A laboratory instrument has sixteen keys on its front, each a small switch on a circuit board with a cap pushed onto it. We need 4,800 caps a year, one in sixteen in another colour.

Heights are from the board's front face.

- Switch stem: 3.8 square, top at 7.3, free above 4.3. It moves 0.3 at 1.3 N.
- Panel: rear face at 6.0; front, with its film, at 8.25.
- Opening in the panel: 12.3 × 8.8, corner radius 2.4. Openings are 19.05 apart both ways.
- The cap should stand about 3 above the film, for gloved fingers.
- Nobody should be able to pull it off from outside.
- The board, with its caps on, is fitted from behind the panel.
- Hands may be wet with solvent for a moment.

At 4,800 a year a small mould pays, and ABS moulds cleanly in either colour. Some solvents attack it if they are left on, so drops must be wiped off. The cap is 11.5 × 8, so it moves in the opening with 0.4 all round. It is 6.85 high: its foot sits at 4.4, just above the stem's base, and its top at 11.25, which is 3 above the film.

Two lugs at the foot make it 14.5 wide, against an opening of 12.3. Their tops are 0.5 below the panel. The cap can therefore lift only 0.5, while its socket holds 2.9 of the stem.

The socket is 3.75 square for a light press on the 3.8 stem. A round core above it and a slot on each side leave a 1.3 top, and walls of about 1.1 on both sides of each slot. With less thick plastic, the top sinks less. The sides have 1° of draft and the upper edge a 0.5 radius.

CAD program (CadQuery, mm):

```python
"""Key cap. z = 0 is its foot, 4.4 above the board's front face; z points out through the panel."""

import cadquery as cq

OVERLAY_T = 0.25
KEY = (11.5, 8)
KEY_R = 2
KEY_PROUD = 3
KEY_STEM = 3.8
KEY_SOCKET = 2.9
KEY_SWITCH_H = 7.3
KEY_FIT, KEY_WALL, KEY_LUGS = 0.05, 1.3, (14.5, 3, 1.1)
PANEL_STANDOFF = 8
KEY_H = KEY_PROUD + OVERLAY_T + PANEL_STANDOFF - KEY_SWITCH_H + KEY_SOCKET


def pair(x, *rest):
    return [(-x, *rest), (x, *rest)]


cap = (
    cq.Workplane("XY")
    .placeSketch(cq.Sketch().rect(*KEY).vertices().fillet(KEY_R))
    .extrude(KEY_H, taper=1)
    .faces(">Z")
    .edges()
    .fillet(0.5)
)

# two lugs behind the panel keep the cap captive
lugs = (
    cq.Workplane("XY")
    .placeSketch(cq.Sketch().rect(*KEY_LUGS[:2]).vertices().fillet(0.5))
    .extrude(KEY_LUGS[2], taper=1)
)

socket = cq.Workplane("XY").box(
    KEY_STEM - KEY_FIT, KEY_STEM - KEY_FIT, KEY_SOCKET, centered=(True, True, False)
)

bore = cq.Workplane("XY").circle(KEY_STEM / 2 - 0.3).extrude(KEY_H - KEY_WALL, taper=1)
slots = (
    cq.Workplane("XY")
    .pushPoints(pair(3.8, 0))
    .slot2D(5, 1.6, 90)
    .extrude(KEY_H - KEY_WALL, taper=1)
)

result = cap.union(lugs).cut(socket).cut(bore).cut(slots)
```
